A cable chain runs in a tray beside a moving machine axis, and this piece carries the tray. The axis has a flat upright side, and its lower edge is the datum. Two M4 threads lie 31 mm above that edge, 220 mm apart. The tray is 340 mm long and 63.5 mm wide. Its underside must lie 9.1 mm above the edge and its centreline 61 mm out from the side. Two M4 countersunk screws come down through the tray on that line, level with the two threads. Tray, chain and leads weigh about 1 kg and are braked at 8.6 m/s² along with the axis, which travels square to its flat side. Their centre of mass lies no higher than the middle of the chain's bend, 82 mm above the tray's underside. Thirty are needed a year, indoors.

The tray needs a flat seat beside the axis, at a height below the available threads. One strip of 1.9 mm steel with a single fold gives both: a flange that rises along the side to the threads, and a shelf that reaches 87 mm out.

The shelf is 290 mm long, so it supports the tray beyond both screws. With 10 N at 61 mm, the fold bends with 0.61 N m, and braking adds 8.6 N at up to 82 mm, or 0.71 N m. Together they put 1.32 N m on 290 x 1.9² / 6 = 174 mm³, which is 7.6 MPa. No gussets are needed.

Two 5 mm holes in the flange leave M4 screws some play to level the tray. The sheet is too thin for a good M4 thread, so 5.4 mm holes in the shelf take clinch nuts. The blank is laser cut and folded. The nuts are pressed in before the powder coating, which would narrow their holes, and their threads are plugged for it.

CAD program (build123d, mm):

```python
"""Y chain shelf."""

from functools import cache, wraps
from types import SimpleNamespace as Sizes
from build123d import *

THICK_SHEET = 1.9
PLATE_13 = 12.7
BEAM_Z = 1127
MODULE_HALF = 68
WING_TOP = 82
RAIL_EDGE = -13
HGR15 = Sizes(w=15, h=15, pitch=60, screw=4, bore=4.5, seat=9.7, block=(61.4, 34, 28), under=4.3, body=39.4, holes=((-13, 13), (-13, 13)), thread=5, nipple=12)
HTD3 = Sizes(pitch=3, teeth=20, tip=18.3, flange=23, back=1.2, groove=1.9, hub=20)
TRAY_ROW = 31
HEAD_X = 7
Y = Sizes(length=580, start=275, carriage=430, travel=(-180, 20), drive=85, idler=533, axis=40, side=1, guide=HGR15, rail=(180, 340), rail_y=RAIL_EDGE - HGR15.w / 2,
          blocks=(-32, 32), belt=HTD3, belt_w=15, belt_y=16, bearing=(5, 11, 5), clip=(4, 9, 0.7), fork=(-10, 16, 26, 42), pull=(-7, 7), trips=(-165, 5),
          stub=(28.5, 41), driven=33.5, clamp=(-34, 34), buffer=15, sense=-1, drive_rating=dict(rated=80, peak=205, speed=600))
Y_BASE_Z = BEAM_Z + WING_TOP + PLATE_13
TRAY_WALL = 3.175
Y_CHAIN = Sizes(w=52, inside=38, h=24, r=67, lane=136, floor=1234, top=1368, bend=-238, run=135, fixed=-10, moving=-172, loom=18, travel=[-end for end in Y.travel], tray=(63.5, 25.4))
Y_TRAY = (-290, 50)
Y_TRAY_SCREWS = (-230, -10)
CLINCH_HOLE = {3: 4.2, 4: 5.4, 5: 6.4}
DC01 = "steel DC01"
UP = (0, 0, 1)
DOWN = (0, 0, -1)
RIGHT = (1, 0, 0)
CUT = Mode.SUBTRACT
drawing = Sizes(holes=[], edges=[], drilled=True)


def piece(**entry):
    """Enters a piece in the parts list and keeps its holes and dressed edges; .blank() is the piece before drilling and dressing."""
    def enter(build):
        def run(drilled):
            drawing.holes, drawing.edges, drawing.drilled = [], [], drilled
            shape = build()
            make.holes, make.edges = drawing.holes, drawing.edges
            return shape

        make = cache(wraps(build)(lambda: run(True)))
        make.blank, make.folder = cache(lambda: run(False)), build.__name__[len("make_"):]
        make.name = make.folder.replace("_", " ").capitalize()
        make.entry = entry if "bought" in entry else {"folder": make.folder, **entry}
        return make
    return enter


def made(material, finish, **words):
    return piece(material=material, finish=finish, **words)


def frame(origin=(0, 0, 0), z=UP, x=None):
    return Plane(origin=origin, x_dir=x, z_dir=z).location


def grid(xs, ys, zs):
    xs, ys, zs = (v if isinstance(v, (tuple, list)) else [v] for v in (xs, ys, zs))
    return [(x, y, z) for x in xs for y in ys for z in zs]


def prism(axis, outline, start, end, voids=(), mode=Mode.ADD):
    """Extrudes corners (u, v) or (u, v, radius) along an axis; u and v are the other two axes in their order."""
    plane = {"x": Plane.YZ.offset(start), "y": Plane.XZ.offset(-end), "z": Plane.XY.offset(start)}[axis]
    with BuildSketch(plane, mode=Mode.PRIVATE) as section:
        Polygon(*[p[:2] for p in outline], align=None)
        for u, v, radius in (p for p in outline if len(p) > 2 and p[2]):
            fillet(section.vertices().sort_by_distance((u, v, 0))[0], radius)
        for void in voids:
            Polygon(*void, align=None, mode=CUT)
    extrude(section.sketch, end - start, dir=plane.z_dir, mode=mode)


def turned(outline, points=((0, 0, 0),), way=UP, mode=Mode.ADD):
    """Revolves corners (diameter, length) about the way, at each point."""
    with BuildPart(mode=Mode.PRIVATE) as body:
        with BuildSketch(Plane.XZ):
            Polygon(*[(d / 2, z) for d, z in outline], align=None)
        revolve(axis=Axis.Z)
    with Locations(*[frame(p, way) for p in points]):
        add(body.part, mode=mode)


def boss(points, way, d, length, mode=Mode.ADD):
    turned([(0, 0), (d, 0), (d, length), (0, length)], points, way, mode)


def folded(axis, line, t, start, end):
    """Sheet folded square along a line, the metal on its left; the inside radius is one thickness."""
    ways = [(Vector(b) - Vector(a)).normalized() for a, b in zip(line, line[1:])]
    near, far = [], []
    for k, corner in enumerate(line):
        meeting = ways[max(k - 1, 0):k + 1]
        turn = round(meeting[0].cross(meeting[-1]).Z)
        other = Vector(corner) + sum((Vector(-w.Y, w.X) for w in meeting), Vector()) * t
        near.append((*corner, {0: 0, 1: 2 * t, -1: t}[turn]))
        far.append((other.X, other.Y, {0: 0, 1: t, -1: 2 * t}[turn]))
    prism(axis, near + far[::-1], start, end)


def pierced(points, d, through, way=UP):
    """Round holes that are cut with the outline."""
    boss([(*p, 0)[:3] for p in points], way, d, through, CUT)


@made(DC01, "black paint")
def make_y_chain_shelf():
    lane, top = Y_CHAIN.lane - HEAD_X - MODULE_HALF, Y_CHAIN.floor - Y_BASE_Z - TRAY_WALL
    with BuildPart() as shelf:
        folded("y", [(0, TRAY_ROW + 6), (0, top - THICK_SHEET), (lane + Y_CHAIN.w / 2, top - THICK_SHEET)], THICK_SHEET, Y_TRAY[0] + 25, Y_TRAY[1] - 25)
        pierced(grid(0, Y_TRAY_SCREWS, TRAY_ROW), 5, THICK_SHEET, RIGHT)
        pierced(grid(lane, Y_TRAY_SCREWS, top), CLINCH_HOLE[4], THICK_SHEET, DOWN)
    return shelf.part


result = make_y_chain_shelf()
```
